Levelling feet with M20 × 2.5 stems carry a robot station of about 600 kg. The stems need a thread under the hollow sections of its base, and this part provides it.

Requirements:
- It sits under steel tubes 120 or 180 mm wide with 10 mm corner radii, so at least 100 mm of the underside is flat. The tubes' walls are 4 to 6 mm.
- The tube has a 22 mm hole on the stem's axis, into which the stem may rise.
- A lock nut, 30 mm across flats, is tightened against the part from below.
- Load up to 3 kN along the stem, with some side load when the station is pushed.
- Wet floors are possible.
- 1200 are needed a year, six for each station.

A tube wall of 4 to 6 mm would hold only about two turns of a 2.5 mm thread. A 20 mm plate gives eight turns, one full diameter, which suits a steel stem in S235.

The flat of the narrower tubes is 100 mm wide. At 90 × 90 mm the pad leaves 5 mm on each side for the weld, and it spreads the foot's load towards the tube's side walls, which are much stiffer than the middle of its underside. It also gives the 30 mm lock nut a full face.

The blank is laser-cut with 10 mm corners and tumbled, which takes the sharp edges off all the pieces at once. The hole is drilled and tapped only after the pad is welded on, so the heat can't distort the thread. The coating follows with the rest of the base.

The part in CadQuery (millimetres):

```python
"""Foot pad."""

import cadquery as cq

PAD = 90
PAD_T = 20
FOOT_THREAD = 20

result = (
    cq.Workplane("XY")
    .rect(PAD, PAD)
    .extrude(PAD_T)
    .edges("|Z")
    .fillet(10)
    .faces(">Z")
    .workplane(origin=(0, 0, PAD_T))
    .hole(FOOT_THREAD)
)
```
